Three of these hold the two plates of an indicator movement apart, so we need 6,000 a year.

Measure from the rear face of the rear plate. That plate is 1.2 mm thick with 3.00 mm holes, and must come off for service. The front plate, also 1.2 mm with 3.00 mm holes, begins at 3.7 mm and stays with the pillars for good. A small dial is bonded to the pillars' front ends, its back at 5.9 mm.

M1.6 screws enter from behind and reach up to 3.7 mm. They clamp the rear plate; on two of the pillars they also hold a block that keeps the spindle from turning. Between the plates, wheel teeth pass 4.5 mm from the pillar's axis. The movement is indoors, lightly oiled and hardly loaded.

The distance between the plates sets the arbors' end play, so it should come from one turned length: a 4.5 mm body, 2.5 mm long, with a square shoulder at each end. It leaves over 2 mm to the wheel teeth.

The front end is 3.03 mm, a press fit in its plate. It runs on 1.0 mm beyond the plate to carry the small dial. The rear end is 2.97 mm, so the rear plate slips off. It stops 0.1 mm short of that plate's outer face; if it stood proud, the screw would tighten on the pillar and leave the plate loose.

I turn it from C360 brass rod, which cuts cleanly at this size. The M1.6 thread goes right through, 5.8 mm, so there is no blind hole to clear of chips and no tap to bottom.

CAD program (FreeCAD, mm):

```python
"""Pillar. z points forward; the rear face of the rear plate lies at z = 2.3 (BRIDGE_Z)."""

import FreeCAD as App
import Part
from FreeCAD import Vector

PLAY = 0.03  # running fits, off the shaft
TIGHT = 0.03
SMALL_SCREW = 1.6
PLATE_T = 1.2
PLATE_Z = 6
BRIDGE_Z = 2.3
PILLAR_D = 4.5
PILLAR_SEAT = 3
COUNTER_DIAL_Z = 8.2
BRIDGE_FACE = BRIDGE_Z + PLATE_T

rear_z = BRIDGE_Z + 0.1
rear_seat = Part.makeCylinder((PILLAR_SEAT - PLAY) / 2, BRIDGE_FACE - rear_z, Vector(0, 0, rear_z))
body = Part.makeCylinder(PILLAR_D / 2, PLATE_Z - BRIDGE_FACE, Vector(0, 0, BRIDGE_FACE))
front_seat = Part.makeCylinder((PILLAR_SEAT + TIGHT) / 2, COUNTER_DIAL_Z - PLATE_Z, Vector(0, 0, PLATE_Z))
pillar = body.multiFuse([rear_seat, front_seat])

end_edges = [
    e for e in pillar.Edges
    if min(abs(e.CenterOfMass.z - rear_z), abs(e.CenterOfMass.z - COUNTER_DIAL_Z)) < 1e-4
]
pillar = pillar.makeChamfer(0.1, end_edges)

hole = Part.makeCylinder(SMALL_SCREW / 2, COUNTER_DIAL_Z - rear_z + 2, Vector(0, 0, rear_z - 1))
pillar = pillar.cut(hole)

result = pillar
Part.show(result)
```
